This piece closes the back of a servo motor's housing and carries bearing, brake and resolver. Datum: housing joint, z = 0, plus toward the shaft end; y up, angles from x.

- Housing: bore 123; M6 screws at (±56, ±38), heads 10 x 4; 4 mm dowel at (38, 56); top flat 52 wide, 70 up; lips beside it slope from (±29, 67.5) to (±45, 63)
- Brake: 78 across, back at z -9, three M4 on radius 35 at 0°, 120°, 240°; 11 Nm
- Bearing: 47 x 14, front at z -11, fixed; 250 N radial, 300 N axial
- Resolver: 52.4 across, z -30 to -50; three M3 clamps (90°, 210°, 330°) and three M3 board posts (30°, 150°, 270°) on radius 31
- Cover: bore 99, face at z -14, barrel 107; M4 at (±32, 46.5), (±32.5, -43.5)
- Terminal box: 60 wide, from z -11.5 back, 55 up
- Seven leads at the top, radius 42.6; one M4 earth screw
- Splash, 100 °C; 6,000 yearly

Brake, bearing and resolver must share one axis, so one casting holds all three: A380, die cast, with its seats turned from front and back.

A 5.5 mm wall carries the brake on its front. Behind it a hub runs back to z -50, bored 47 mm for the bearing and 52.4 for the resolver. The bearing stands against a lip 2 mm thick. The groove behind it has a 15° flank, so a bevelled retaining ring wedges the bearing tight and takes up tolerance. Bosses beside the hub take the clamp and post screws.

The tie screws' heads sit in pockets behind ears only 4 mm thick, sunk in the rim. A pad continues the housing's top flat, and a notch clears the terminal box. Between its bosses the rim is hollow, to keep the walls even.

Leads pass a curved slot 5 mm wide over 44°. Both spigots carry O-ring grooves. The earth screw has a boss of its own.

The part in FreeCAD (millimetres):

```python
"""Rear shield."""

import FreeCAD as App
import Part
from FreeCAD import Vector
from math import atan2, cos, degrees, radians, sin, tan

STOCK = 0.5  # on the machined faces of die castings
DRAFT_OUT = 1.5
DRAFT_IN = 3
LEAD = 0.5  # lead-in chamfer
PLAY = 0.04  # comes off a spigot
PITCH = {3: 0.5, 4: 0.7, 6: 1, 8: 1.25, 12: 1, 16: 1.5, 20: 1.5}
CLEAR = {3: 3.4, 4: 4.5, 6: 6.6}
DRILL_POINT = 140
GROOVE_DEPTH = 1.15
GROOVE_W = 2.2
FLANGE = 140
FLANGE_T = 14
SPIGOT_L = 7
HOUSING_L = 192
FLAT_W = 52
LIP_H = 63
CHANNEL_EDGE = 67.5
NOTCH_W = 45
TIE_X = 56
TIE_Y = 38
TIES = [(i * TIE_X, j * TIE_Y) for i, j in ((1, 1), (-1, 1), (-1, -1), (1, -1))]
DOWEL = (TIE_Y, TIE_X)
DOWEL_D = 4
DOWEL_HOLE = 6
SHIELD_AT = -FLANGE_T - HOUSING_L
SHIELD_D, SHIELD_T, SHIELD_STEP = 135, 14, 0.3
CHEEK_SPAN, CHEEK_W, CHEEK_R = 129, 57, 4  # the two flat sides, which end in a step above and below
SPIGOT_D, SPIGOT_BORE = 123, 115
EAR_R, EAR_T, EAR_SEAT = 6, 4, 13  # the tie screws' heads lie sunk in the rim, behind thin ears
DOWEL_BOSS, DOWEL_BOSS_L = 9, 9
SHIELD_WALL, SHIELD_RIM, SHIELD_WELL, SHIELD_POCKET, BRAKE_SINK = 5, 3.2, 99, -5, 2
REAR_BEARING, REAR_BEARING_AT, REAR_LIP_D = (20, 47, 14), -217, 41  # 6204
BORE_CLIP_T = 1.75
BORE_CLIP_BEVEL = 15
BORE_GROOVE_D = 50.5
BORE_GROOVE_PLAY = 0.3
REAR_SPIGOT_D, REAR_SPIGOT_L, REAR_SPIGOT_BORE = 99, 6, 92
REAR_HUB_D, POST_R, POST_D, POST_THREAD = 58.5, 31, 6.5, 7
POST_ANGLES, CLAMP_ANGLES = (30, 150, 270), (90, 210, 330)
WAY_R, WAY_W, WAY_ARC = 42.6, 5, 44  # slot for the leads
EARTH, EARTH_H, EARTH_THREAD, EARTH_BOSS = (-39.5, 0), 8, 8, 9
BRAKE_D = 78
BRAKE_AT = SHIELD_AT - SHIELD_T + SHIELD_WALL
BRAKE_SCREW_R = 35
BRAKE_ANGLES = (0, 120, 240)
RESOLVER_D = 52.4
RESOLVER_SEAT = 20
RESOLVER_AT = -236
HUB_END_AT = RESOLVER_AT - RESOLVER_SEAT
COVER_D = 107
RIDGE_X = 32.5
RIDGE_Y = -43.5
LEDGE_X = 32
LEDGE_Y = 46.5
LEDGE_SCREWS, RIDGE_SCREWS = [(i * LEDGE_X, LEDGE_Y) for i in (1, -1)], [(i * RIDGE_X, RIDGE_Y) for i in (-1, 1)]
COVER_SCREWS = LEDGE_SCREWS + RIDGE_SCREWS
COVER_THREAD = 9.2
PEDESTAL_H = 55
BOX_AT = -258
BOX_L = 81
BOX_W = 60
BOX_H = 14.8

ORIGIN, Z = Vector(0, 0, 0), Vector(0, 0, 1)


def lean(depth, angle):
    """How far a drafted wall moves over its depth."""
    return depth * tan(radians(angle))


def polar(r, angle):
    return r * cos(radians(angle)), r * sin(radians(angle))


def turned(points, angle=360):
    """A round piece, its half section through corners (r, z) or (r, z, radius)."""
    corners = [Vector(p[0], 0, p[1]) for p in points]
    joints = []
    for i, corner in enumerate(corners):
        if len(points[i]) == 3:
            radius = points[i][2]
            a = (corners[i - 1] - corner).normalize()
            b = (corners[(i + 1) % len(corners)] - corner).normalize()
            half = a.getAngle(b) / 2
            middle = corner + (a + b).normalize() * (radius / sin(half) - radius)
            joints.append((corner + a * (radius / tan(half)), middle, corner + b * (radius / tan(half))))
        else:
            joints.append((corner,))
    edges = []
    for joint, following in zip(joints, joints[1:] + joints[:1]):
        if len(joint) == 3:
            edges.append(Part.Arc(*joint).toShape())
        edges.append(Part.LineSegment(joint[-1], following[0]).toShape())
    return Part.Face(Part.Wire(edges)).revolve(ORIGIN, Z, angle)


def band(inner, outer, z0, z1):
    """A plain ring between two diameters."""
    return turned([(inner / 2, z0), (outer / 2, z0), (outer / 2, z1), (inner / 2, z1)])


def drafted_round(p, r, z, amount, taper, start=0, angle=360):
    """A round pin from the level z, or a sector of one, whose wall leans in by taper, or out if it is negative."""
    (z0, r0), (z1, r1) = sorted([(z, r), (z + amount, r - lean(abs(amount), taper))])
    return Part.makeCone(r0, r1, z1 - z0, Vector(*p, z0), Z, angle).rotated(Vector(*p, 0), Z, start)


def drafted_box(x0, x1, y0, y1, z, amount, taper_x, taper_y):
    """A box from the level z whose walls lean in."""
    dx, dy = lean(abs(amount), taper_x), lean(abs(amount), taper_y)
    a, b = (0, 1) if amount > 0 else (1, 0)
    z0, z1 = sorted((z, z + amount))
    wedge = Part.makeWedge(x0 + a * dx, z0, -y1 + a * dy, -y1 + b * dy, x0 + b * dx,
                           x1 - a * dx, z1, -y0 - a * dy, -y0 - b * dy, x1 - b * dx)
    return wedge.rotated(ORIGIN, Vector(1, 0, 0), 90)


def drafted_block(x0, x1, y0, y1, r, z, amount, taper):
    """A box with rounded corners from the level z whose walls lean in."""
    corners = [(x1 - r, y1 - r), (x0 + r, y1 - r), (x0 + r, y0 + r), (x1 - r, y0 + r)]
    across = drafted_box(x0, x1, y0 + r, y1 - r, z, amount, taper, 0)
    along = drafted_box(x0 + r, x1 - r, y0, y1, z, amount, 0, taper)
    return across.multiFuse([along] + [drafted_round(p, r, z, amount, taper, 90 * i, 90) for i, p in enumerate(corners)]).removeSplitter()


def drill_tip(d):
    return d / 2 / tan(radians(DRILL_POINT / 2))


def drill_depth(d, thread):
    """Depth of the full core diameter under a blind thread."""
    return thread + 1.6 * PITCH[d]


def tapped_hole(d, thread):
    """A blind tapped hole, from z = 0 up."""
    core, depth = d - PITCH[d], drill_depth(d, thread)
    return turned([(0, 0), (d / 2, 0), (d / 2, thread), (core / 2, thread), (core / 2, depth), (0, depth + drill_tip(core))])


def dowel_hole(d):
    """A blind reamed hole, from z = 0 down."""
    pilot, depth = DOWEL_D - 0.2, DOWEL_HOLE + 0.6
    return turned([(0, 0), (d / 2 + 0.3, 0), (d / 2, -0.3), (d / 2, -DOWEL_HOLE), (pilot / 2, -DOWEL_HOLE), (pilot / 2, -depth), (0, -depth - drill_tip(pilot))])


def spigot(d, root, tip):
    """The turned outline of a spigot, from its tip to its root."""
    r, way = (d - PLAY) / 2, 1 if tip > root else -1
    return [(r - LEAD, tip), (r, tip - way * LEAD), (r, root)]


def ring_groove(d, middle):
    """The O-ring groove in a spigot that enters a bore d."""
    return band(d - 2 * GROOVE_DEPTH, d + 1, middle - GROOVE_W / 2, middle + GROOVE_W / 2)


def beyond(path, z):
    """The ring between a turned outline and the level z: what the tool takes away."""
    return turned([*path, (path[-1][0], z), (path[0][0], z)])


def bore(path, z):
    """The inside of a bored outline whose mouth opens toward the level z."""
    return turned([*path, (0, path[-1][1]), (0, z), (path[0][0], z)])


BRAKE_FACE, REAR_SHOULDER = BRAKE_AT - SHIELD_AT, REAR_BEARING_AT - SHIELD_AT
RESOLVER_FLOOR, HUB_END = RESOLVER_AT - SHIELD_AT, HUB_END_AT - SHIELD_AT
SHIELD_FRONT = [(SPIGOT_BORE / 2 - 1, SPIGOT_L), *spigot(SPIGOT_D, 0, SPIGOT_L), (FLANGE * 0.6, 0)]
SHIELD_BRAKE_SEAT = [(BRAKE_D / 2 + 1, BRAKE_FACE + BRAKE_SINK + 0.5), (BRAKE_D / 2 + 0.02, BRAKE_FACE + BRAKE_SINK - LEAD), (BRAKE_D / 2 + 0.02, BRAKE_FACE), (REAR_LIP_D / 2 - 1.5, BRAKE_FACE)]
SHIELD_BACK = [(REAR_SPIGOT_BORE / 2 - 1, -SHIELD_T - REAR_SPIGOT_L), *spigot(REAR_SPIGOT_D, -SHIELD_T, -SHIELD_T - REAR_SPIGOT_L), (FLANGE * 0.6, -SHIELD_T)]
SHIELD_BORE = [(POST_R + POST_D, HUB_END), (RESOLVER_D / 2 + LEAD, HUB_END), (RESOLVER_D / 2 + 0.01, HUB_END + LEAD), (RESOLVER_D / 2 + 0.01, RESOLVER_FLOOR),
               (REAR_BEARING[1] / 2 + LEAD, RESOLVER_FLOOR), (REAR_BEARING[1] / 2, RESOLVER_FLOOR + 1), (REAR_BEARING[1] / 2, REAR_SHOULDER),
               (REAR_LIP_D / 2, REAR_SHOULDER), (REAR_LIP_D / 2, BRAKE_FACE + 1)]
SHIELD_GROOVE_Z, REAR_GROOVE_Z = SPIGOT_L / 2, -SHIELD_T - REAR_SPIGOT_L / 2
BORE_CLIP_Z = REAR_SHOULDER - REAR_BEARING[2]
BORE_GROOVE_FLANK = [(d / 2, BORE_CLIP_Z - BORE_CLIP_T + lean((d - REAR_BEARING[1]) / 2, BORE_CLIP_BEVEL)) for d in (REAR_BEARING[1] - 1, BORE_GROOVE_D)]
BRAKE_SCREWS = [polar(BRAKE_SCREW_R, a) for a in BRAKE_ANGLES]
POSTS, CLAMPS = [polar(POST_R, a) for a in POST_ANGLES], [polar(POST_R, a) for a in CLAMP_ANGLES]


def lead_way(z, amount, r=WAY_R, width=WAY_W):
    """The curved slot for the leads, from the level z."""
    move, first, last = lean(amount, DRAFT_IN), 90 - WAY_ARC / 2, 90 + WAY_ARC / 2
    way = turned([(r - width / 2, z), (r + width / 2, z), (r + width / 2 - move, z + amount), (r - width / 2 + move, z + amount)], WAY_ARC)
    ends = [drafted_round(polar(r, a), width / 2, z, amount, DRAFT_IN, start, 180) for a, start in ((first, first - 180), (last, last))]
    return way.rotated(ORIGIN, Z, first).multiFuse(ends).removeSplitter()


def shield_pockets():
    """The hollow in the back of the rim, between its bosses."""
    back = -SHIELD_T - STOCK
    depth = SHIELD_POCKET - back
    half = CHEEK_SPAN / 2 - SHIELD_RIM
    pockets = drafted_round((0, 0), SHIELD_D / 2 - SHIELD_RIM, back, depth, DRAFT_IN)
    pockets = pockets.common(drafted_box(-half, half, -FLANGE / 2, FLANGE / 2, back, depth, DRAFT_IN, 0))
    pockets = pockets.cut(drafted_round((0, 0), COVER_D / 2, back, depth, -DRAFT_IN)).removeSplitter()
    pockets = pockets.makeFillet(1.5, [e for e in pockets.Edges if e.CenterOfMass.z > SHIELD_POCKET - 0.01])
    return pockets.cut([drafted_round(p, 4.6, back, depth, -DRAFT_IN) for p in COVER_SCREWS])


def shield_casting():
    top, back, hub_end = SPIGOT_L + STOCK, -SHIELD_T - STOCK, HUB_END - STOCK
    floor, rim_end, seat = BRAKE_FACE - 0.5, -SHIELD_T - REAR_SPIGOT_L - STOCK, BRAKE_FACE + STOCK
    front, flat, shoulder = STOCK, FLANGE / 2 - SHIELD_STEP, CHANNEL_EDGE - SHIELD_STEP

    # A round body with two flat cheeks, and a pad that carries the housing's top flat on to the terminal box
    depth = back - STOCK
    shield = drafted_round((0, 0), SHIELD_D / 2, front, depth, DRAFT_OUT)
    shield = shield.common(drafted_box(-CHEEK_SPAN / 2, CHEEK_SPAN / 2, -FLANGE / 2, FLANGE / 2, front, depth, DRAFT_OUT, 0))
    shield = shield.multiFuse([
        drafted_block(-CHEEK_SPAN / 2, CHEEK_SPAN / 2, -CHEEK_W / 2, CHEEK_W / 2, CHEEK_R, front, depth, DRAFT_OUT),
        drafted_block(-FLAT_W / 2, FLAT_W / 2, 0, flat, 1, front, depth, DRAFT_OUT),
    ]).removeSplitter()

    # Thin shoulders and ears close the ends of the housing's lips
    depth = -EAR_T - STOCK
    side, lip, r = NOTCH_W - 0.5, LIP_H - SHIELD_STEP, 2.5
    turn = degrees(atan2(side - (FLAT_W / 2 - 1), shoulder - lip))
    x, y = side - r, lip - r * tan(radians(turn / 2))  # centre of the shoulder's rounded corner
    pads = [
        drafted_box(-side, side, TIE_Y, y, front, depth, DRAFT_OUT, 0),
        drafted_box(x - 20, x, y - 15, y + r, front, depth, 0, DRAFT_OUT).rotated(Vector(x, y, 0), Z, turn - 90),
        drafted_box(-x, 20 - x, y - 15, y + r, front, depth, 0, DRAFT_OUT).rotated(Vector(-x, y, 0), Z, 90 - turn),
        drafted_round((x, y), r, front, depth, DRAFT_OUT, 0, turn),
        drafted_round((-x, y), r, front, depth, DRAFT_OUT, 180 - turn, turn),
    ]
    ears = [drafted_round(p, EAR_R, front, depth, DRAFT_OUT) for p in TIES]
    dowel_boss = drafted_round(DOWEL, DOWEL_BOSS / 2, front, -DOWEL_BOSS_L - STOCK, DRAFT_OUT)
    shield = shield.multiFuse(pads + ears + [dowel_boss]).removeSplitter()
    shield = shield.cut([drafted_round(p, EAR_SEAT / 2, -EAR_T, back + EAR_T, -DRAFT_IN) for p in TIES])

    # Spigots, hub and the hollow front with its seat for the brake
    shield = shield.multiFuse([
        Part.makeCone(SPIGOT_D / 2 + STOCK + lean(top, DRAFT_OUT), SPIGOT_D / 2 + STOCK, top),
        turned([(REAR_SPIGOT_BORE / 2, rim_end), (REAR_SPIGOT_D / 2 + STOCK, rim_end), (REAR_SPIGOT_D / 2 + STOCK + 0.2, -SHIELD_T), (REAR_SPIGOT_BORE / 2 - 0.35, -SHIELD_T)]),
    ]).removeSplitter()
    step, well, brake = SHIELD_POCKET + 4, SHIELD_WELL / 2, BRAKE_D / 2
    shield = shield.cut(turned([
        (0, top), (SPIGOT_BORE / 2, top), (SPIGOT_BORE / 2 - lean(top - step, DRAFT_IN), step, 1.5), (well, step, 1.5), (well - lean(step - floor, DRAFT_IN), floor, 1.5),
        (brake + 3.5, floor), (brake + 3, BRAKE_FACE + BRAKE_SINK), (brake - 0.4, BRAKE_FACE + BRAKE_SINK), (brake - 0.6, seat), (0, seat)]))
    hub = Part.makeCone(REAR_HUB_D / 2, REAR_HUB_D / 2 + lean(back - hub_end, 1), back - hub_end, Vector(0, 0, hub_end))

    # Bosses for the resolver clamps, the board's posts and the earth screw
    bosses = [drafted_round(p, POST_D / 2 + lean(back - hub_end, 1), back, hub_end - back, 1) for p in POSTS + CLAMPS]
    bosses.append(drafted_round(EARTH, EARTH_BOSS / 2, back, -EARTH_H, 2))
    shield = shield.multiFuse([hub] + bosses).removeSplitter()

    # Lead slot, pockets and room for the terminal box's front
    shield = shield.cut(lead_way(back, BRAKE_FACE + BRAKE_SINK - back))
    shield = shield.cut(shield_pockets())
    half = BOX_W / 2 + 0.8
    return shield.cut(drafted_box(-half, half, PEDESTAL_H, PEDESTAL_H + BOX_H + 2, back, BOX_AT + BOX_L / 2 + 0.6 - SHIELD_AT - back, DRAFT_IN, DRAFT_IN))


shield = shield_casting()
for tool in (
    beyond(SHIELD_FRONT, SPIGOT_L + 2),
    bore(SHIELD_BRAKE_SEAT, 0),
    beyond(SHIELD_BACK, -SHIELD_T - REAR_SPIGOT_L - 1),
    bore(SHIELD_BORE, HUB_END - 2),
    ring_groove(SPIGOT_D, SHIELD_GROOVE_Z),
    ring_groove(REAR_SPIGOT_D, REAR_GROOVE_Z),
    beyond(BORE_GROOVE_FLANK, BORE_CLIP_Z + BORE_GROOVE_PLAY),
):
    shield = shield.cut(tool)

holes = [Part.makeCylinder(CLEAR[6] / 2, SHIELD_T + 3, Vector(*p, -SHIELD_T - 2)) for p in TIES]
holes += [Part.makeCylinder(CLEAR[4] / 2, SHIELD_T + 3, Vector(*p, -SHIELD_T - 2)) for p in BRAKE_SCREWS]
holes += [tapped_hole(4, COVER_THREAD).translated(Vector(*p, -SHIELD_T)) for p in COVER_SCREWS]
holes += [tapped_hole(3, POST_THREAD).translated(Vector(*p, HUB_END)) for p in POSTS + CLAMPS]
holes.append(tapped_hole(4, EARTH_THREAD).translated(Vector(*EARTH, -SHIELD_T - STOCK - EARTH_H)))
holes.append(dowel_hole(DOWEL_D + 0.05).translated(Vector(*DOWEL, 0)))
shield = shield.cut(holes)

result = shield.removeSplitter()
Part.show(result)
```
